This is the fixed half of a bolted joint on top of a burner's upright pipe. The inlet head above it comes off whenever the pipe is brushed out.

- Pipe: 316L, 114.3 ± 0.8 mm outside, bore 102.3 mm, permanently joined from below.
- Above lies a ring, 228.6 mm across, on a 1.5 mm graphite gasket with a 114.3 mm bore. Eight M14 bolts on a 190.5 mm circle straddle the centre lines; 5/8 in bolts must pass too.
- A spigot under the ring, 113 mm across, reaches up to 3.8 mm below the gasket's underside once it is squeezed. It must enter freely and never touch bottom.
- The bolts leave room for at most 17 mm of thickness.
- Load: 10 kg of inlet head, and 4.6 N·m when only one 3 kg process line hangs 158 mm off the axis.
- The pipe below reaches about 430 °C; hydrides, steam and dust.
- Annual need: 100.

Pipe from below and spigot from above both need a seat, and that sets the thickness. The pipe's socket is 8 mm deep, the spigot's recess 4.5 mm, and 3.5 mm of metal stays between them: 16 mm in all.

The socket is 116.1 mm across. The largest pipe, 115.1 mm, still enters with 0.5 mm a side. The bore above it is 102.3 mm, flush with the pipe's, so dust finds no ledge at that joint.

The recess is 113.5 mm across, which gives the spigot 0.25 mm a side and 0.7 mm under its end. From the gasket's bore to the bolt holes there remains a sealing land (174 - 114.3) / 2 = 30 mm wide. The 16.5 mm holes pass either bolt.

I choose 316L to weld to the pipe and resist the gas. The blank is a laser-cut ring; the lathe faces both sides and cuts the two seats. A jig places the bolt holes.

The model, in CadQuery:

```python
"""Riser flange."""

import cadquery as cq

LEAD_IN = 0.3
EDGE = 0.5
PIPE_D, PIPE_WALL = 114.3, 6
BORE_R = PIPE_D / 2 - PIPE_WALL
SOCKET_PLAY = 0.5
SLIP_ON = 116.1  # ASME B16.5 bore for 4 in pipe, which may be 115.1 across
FLANGE_D, BOLT_CIRCLE, BOLTS = 228.6, 190.5, 8
FLANGE_T = 16
BOLT_HOLE = 16.5  # coarse for M14, and passes a 5/8 in bolt
RISER_SOCKET = 8
SPIGOT_D = 113
SPIGOT_RECESS = 4.5


def flange_disc(t, edge=EDGE):
    """A disc of the flange stack; its bolt holes straddle the centre lines."""
    disc = cq.Workplane("XY").circle(FLANGE_D / 2).extrude(t)
    if edge:
        disc = disc.edges("%CIRCLE").chamfer(edge)
    bolt_holes = (
        cq.Workplane("XY")
        .polarArray(BOLT_CIRCLE / 2, 180 / BOLTS, 360, BOLTS)
        .circle(BOLT_HOLE / 2)
        .extrude(t)
    )
    return disc.cut(bolt_holes)


# The chamfer at the mouth of a hole is drawn into the profile of the bore.
socket_r = SLIP_ON / 2
spigot_r = (SPIGOT_D + SOCKET_PLAY) / 2
bore = (
    cq.Workplane("XZ")
    .polyline([
        (0, 0),
        (socket_r + LEAD_IN, 0),
        (socket_r, LEAD_IN),
        (socket_r, RISER_SOCKET),
        (BORE_R, RISER_SOCKET),
        (BORE_R, FLANGE_T - SPIGOT_RECESS),
        (spigot_r, FLANGE_T - SPIGOT_RECESS),
        (spigot_r, FLANGE_T - LEAD_IN),
        (spigot_r + LEAD_IN, FLANGE_T),
        (0, FLANGE_T),
    ])
    .close()
    .revolve(360, (0, 0, 0), (0, 1, 0))
)

result = flange_disc(FLANGE_T).cut(bore)
```
